The outlet under a drone's spray tank needs a cap that comes off by hand for rinsing and also passes liquid to the pump. Take z = 0 on the cap's sealing face, with z toward the tank. The tank's neck has an M36 x 2 outside thread, and its flange starts 19 mm behind its end. Between neck and cap lies a flat rubber ring, 27 x 36 mm and 2 mm thick, to be squeezed by 0.3 mm. On the other side a swivel elbow for a 12 mm hose screws in on the axis, with an M12 x 1.25 thread 7 mm long and a 17 mm hexagon. The liquid's head is about 0.2 m. Wet gloves, pesticide and tugs on the hose are normal. A thousand a year are wanted.

Pressure is negligible here: 0.2 m of liquid is 2 kPa. Chemicals, grip and the two threads decide the cap. I mould it in PP in an open-and-shut tool and cut both threads on a lathe, which saves an unscrewing core at 1,000 a year.

The cap is 44 mm across and 22 mm long. The skirt reaches 14 mm beyond the sealing face, with 10 mm of thread, and stops short of the flange.

The end wall behind the seal is 3 mm thick. From it a boss 19 mm across runs outward round the port and gives the elbow 8 mm of thread depth. A ring-shaped hollow separates boss and outer wall. Without it, the end would be a solid plug 8 mm thick that sinks as it cools and spoils the sealing face.

Ten flutes, about 1.5 mm deep, give wet gloves a hold. They stop 6 mm short of the mouth, where the rim stays whole.

CAD program (build123d, mm):

```python
"""Drain cap."""

import math
from build123d import *

def sin(angle):
    return math.sin(math.radians(angle))


def cos(angle):
    return math.cos(math.radians(angle))


def tan(angle):
    return math.tan(math.radians(angle))


def circle_of(radius, count, first=0):
    """Points evenly spaced on a circle."""
    return [(radius * cos(first + 360 * k / count), radius * sin(first + 360 * k / count)) for k in range(count)]


LEAD_IN = 0.5
DRAFT, RIB_DRAFT = 1, 2  # of moulded walls; of ribs and pockets
DRAIN_NECK = DRAIN_D, DRAIN_PITCH, DRAIN_BORE, DRAIN_HOLE, DRAIN_L = 36, 2, 20, 25, 22  # M36 x 2
PORT_D = 12
DRAIN_CAP_R, DRAIN_CAP_T, DRAIN_CAP_MOUTH, DRAIN_CAP_END, DRAIN_CAP_HOLLOW = 22, 3, 14, -8, (9.5, 18.5)  # z = 0 on the seal; it is hollow round the port's boss
DRAIN_GRIPS, DRAIN_GRIP_R, DRAIN_GRIP_D, DRAIN_GRIP_Z = 10, 25.5, 10, 8
Z = Vector(0, 0, 1)


def frustum(d, start, way, length, taper=DRAFT, mode=Mode.ADD):
    """A boss or a cored hole that narrows from its start."""
    add(Solid.make_cone(d / 2, d / 2 - length * tan(taper), length, Plane(start, z_dir=way)), mode=mode)


def rod(d, start, way, length, mode=Mode.ADD):
    add(Solid.make_cylinder(d / 2, length, Plane(start, z_dir=way)), mode=mode)


def hole(d, start, way, depth):
    rod(d, start, way, depth, Mode.SUBTRACT)


high, deep, (boss, rim) = DRAIN_CAP_MOUTH - DRAIN_CAP_END, -DRAIN_CAP_END - DRAIN_CAP_T, DRAIN_CAP_HOLLOW
with BuildPart() as cap:
    frustum(2 * DRAIN_CAP_R, (0, 0, DRAIN_CAP_MOUTH), -Z, high)
    chamfer(cap.edges().sort_by(Axis.Z)[0], LEAD_IN)
    hole(DRAIN_D, (0, 0, 0), Z, high)
    frustum(2 * rim, (0, 0, DRAIN_CAP_END), Z, deep, RIB_DRAFT, Mode.SUBTRACT)
    frustum(2 * boss, (0, 0, -DRAIN_CAP_T), -Z, deep, RIB_DRAFT)
    hole(PORT_D, (0, 0, 0), -Z, high)
    for x, y in circle_of(DRAIN_GRIP_R, DRAIN_GRIPS):
        frustum(DRAIN_GRIP_D, (x, y, DRAIN_GRIP_Z), -Z, high, -DRAFT, Mode.SUBTRACT)

result = cap.part
```
